A paving clamp grips a layer of concrete stones between two rows of separate fingers, so that each row of stones is held although lengths differ.

- 24 side by side in each jaw, at 50 mm pitch, free to move past each other.
- Each lies on the flat face of a steel bar. The tip reaches 45 mm below the bar's lower edge, and that edge is its pivot.
- An M10 screw with springs behind the bar holds it, 35 mm above the edge.
- The bar's flat ends 68 mm above the edge.
- Load: 700 N at the tip, pushing it back towards the bar's side. It must spring back fully.
- The tip rubs on concrete and wet sand.
- Quick to replace on site. 7,200 a year.

Bending peaks where the finger leaves the bar: 700 N × 45 mm = 31.5 Nm. There the finger is about 44 mm wide and 2.66 mm thick, which gives about 610 MPa. S355 would yield, so the finger is laser-cut from strip that is already hardened and tempered. Nothing has to be heat-treated afterwards and warp. It is then tumbled and blackened.

A width of 49 mm leaves 1 mm to the next finger. The length of 98 mm ends 53 mm above the bar's edge, clear of its bend. One 10.5 mm hole, 80 mm from the tip, takes the screw.

The sides are waisted to 39 mm, 29.5 mm above the tip. The moment is smaller there, and the stress is about 450 MPa, so the waist is not the weak section. The upper corners have a 12 mm radius.

The part in build123d (millimetres):

```python
"""Finger. z = 0 is the tip; the bar lies against the face at x = 2.66, with its lower edge at z = 45."""

import math
from build123d import *

T27 = 2.66
FINGER_W = 49
FINGER_L = 98
FINGER_HOLE = 80
FINGER_WAIST = (7, 52, 5)
FINGER_T = T27


def outline(points, r=0.0):
    """A face through corner points; a point's third number is its own corner radius."""
    corners, places = [], [Vector(*p[:2]) for p in points]
    for k, p in enumerate(places):
        radius = points[k][2] if len(points[k]) > 2 else r
        a, b = (places[k - 1] - p).normalized(), (places[(k + 1) % len(places)] - p).normalized()
        half = math.acos(a.dot(b)) / 2
        cut = radius / math.tan(half)
        corners.append((p + a * cut, p + (a + b).normalized() * (radius / math.sin(half) - radius), p + b * cut) if radius else (p, p, p))
    return closed(corners)


def closed(corners):
    edges = []
    for (start, middle, end), following in zip(corners, corners[1:] + corners[:1]):
        if (end - start).length > 1e-6:
            edges.append(Edge.make_three_point_arc(start, middle, end))
        if (following[0] - end).length > 1e-6:
            edges.append(Edge.make_line(end, following[0]))
    face = Face(Wire(edges))
    return face if face.normal_at().Z > 0 else -face


def holes(d, *points):
    """Round holes in the sketch that is open."""
    with Locations(*[tuple(p) for p in points]):
        Circle(d / 2, mode=Mode.SUBTRACT)


SIDES = (-1, 1)

half, (low, high, deep) = FINGER_W / 2, FINGER_WAIST
with BuildPart() as part:
    with BuildSketch(Plane.YZ):
        add(outline([(-half, 0, 1.5), (half, 0, 1.5), (half, FINGER_L, 12), (-half, FINGER_L, 12)]))
        radius = (deep ** 2 + ((high - low) / 2) ** 2) / (2 * deep)
        holes(2 * radius, *[(side * (half - deep + radius), (low + high) / 2) for side in SIDES])
        holes(10.5, (0, FINGER_HOLE))
    extrude(amount=FINGER_T)

result = part.part
```
